- Holds the steel plates that quench the arc when a fuse blade leaves its jaw.
- Datum: top of the supporting deck z = 0, blade's centre plane x = 0, mouth y = 0.
- Four plates, 29 wide, 41 deep, 1.5 thick, lie level at z = 3.7, 8.3, 12.9 and 17.5. They are pushed in from the mouth.
- The blade, 6 thick, swings up through the chamber; its tip reaches y = 27.5.
- Deck: 2 thick, with openings from x = 14.9 to 18 on each side, y = 0 to 20, for fastening without tools. Gas must leave through a hole in it, 23 wide, y = 40 to 45.5.
- A wall 22.5 high stands just before y = 0, and one 2.5 high at y = 47.7. The cover leaves 24.5 above the deck.
- Hot gas must not escape toward the operator's hand.
- 90,000 a year.

The plates go in from the mouth, so I draw the mould the same way, along the grooves, and need no slide. The material is flame-retardant PA6-GF30.

The grooves are 2.3 mm high at the mouth for easy entry. Draft closes them to about 1.6 mm at the far end, where the 1.5 mm plates keep 0.1 mm of play. At the mouth they keep 0.8 mm, so they can rattle there.

An 11 mm slot, 29 mm long, lets the blade pass through the roof. Behind the plates the roof and back wall are closed, and the floor is open, so gas that has passed the plates turns down into the deck's hole, but for a little that seeps out where draft lifts the chute's underside, by 0.4 mm at the back. The slot in the roof stays open, and gas that leaves there meets only the cover, which rises with the hand. So it is not yet shown that no hot gas reaches the hand: breaking tests at full current must show it before the switch is sold.

Two legs, 20 mm long, drop through the deck and hook under it. Their barbs point inward: when the chute is pressed on, its cheeks spring outward, away from the plates, and do not jam on them. The body is 22.5 mm high.

CAD program (build123d, mm):

```python
"""Arc chute. It stands on z = 0 with its mouth at y = 0. The barbs point inward, so its cheeks spring away from the plates."""

from build123d import *

DRAFT = 0.5
PLAY = 0.2
DECK_T = 2
CHUTE_X = 17
CHUTE_L = 47.5
CHUTE_H = 22.5
CHUTE_T = 2
CHUTE_LEG = 20
CHUTE_SLOT = 11
PLATE_T = 1.5
PLATE_L = 41
NOTCH_L = 29
PLATE_ZS = [3.7 + 4.6 * k for k in range(4)]


def span(middle, width):
    return middle - width / 2, middle + width / 2


def polygon(points):
    face = Face(Wire.make_polygon(points))
    return face if face.normal_at().Z > 0 else Face(Wire.make_polygon(points[::-1]))


def rectangle(us, vs):
    return [(us[0], vs[0]), (us[1], vs[0]), (us[1], vs[1]), (us[0], vs[1])]


def prism(outline, axis, start, end, draft=DRAFT):
    """An outline in the other two axes, extruded from start to end; it narrows by the draft on the way."""
    face = polygon(outline) if isinstance(outline, list) else outline.face()
    plane, way = {"x": (Plane.YZ, 1), "y": (Plane.XZ, -1), "z": (Plane.XY, 1)}[axis]
    rise = (0, 0, abs(end - start))
    solid = Solid.extrude_taper(face, rise, draft) if draft else Solid.extrude(face, rise)
    return plane.offset(way * start).location * (solid if way * (end - start) > 0 else solid.mirror(Plane.XY))


def block(xs, ys, zs, axis="z", draft=DRAFT):
    """A box that narrows along the axis, from the first value of that axis to the second."""
    ranges = {"x": xs, "y": ys, "z": zs}
    ends = ranges.pop(axis)
    return prism(rectangle(*ranges.values()), axis, *ends, draft)


def both(*shapes):
    return [*shapes, *(shape.mirror(Plane.YZ) for shape in shapes)]


def chute_rooms():
    """The grooved chamber, the slot for the blade, and the room behind the plates, where the gas turns down into the deck's hole."""
    x, deep = CHUTE_X - CHUTE_T, PLATE_L + 2 * PLAY
    side = [(x - 2, -1)]
    for z in PLATE_ZS:
        low, high = span(z, PLATE_T + 0.8)
        side += [(x - 2, low), (x, low), (x, high), (x - 2, high)]
    side.append((x - 2, CHUTE_H - CHUTE_T))
    chamber = prism(side + [(-u, v) for u, v in side[::-1]], "y", 0, deep)
    slot = block(span(0, CHUTE_SLOT), (0, NOTCH_L), (0, CHUTE_H + 1), "y")
    return [chamber, slot, block(span(0, 2 * x - 5), (deep, CHUTE_L - CHUTE_T), (-0.5, CHUTE_H - CHUTE_T - 0.5), "y")]


x, inner, hook = CHUTE_X, CHUTE_X - CHUTE_T, -DECK_T - PLAY
with BuildPart() as chute:
    add(block((-x, x), (0, CHUTE_L), (0, CHUTE_H), "y"))
    add(both(prism([(x, 1), (x, -5), (inner + 0.4, -5), (inner - 0.8, hook - 0.8), (inner - 0.8, hook), (inner, hook), (inner, 1)], "y", 0, CHUTE_LEG)))
    add(chute_rooms(), mode=Mode.SUBTRACT)

result = chute.part
```
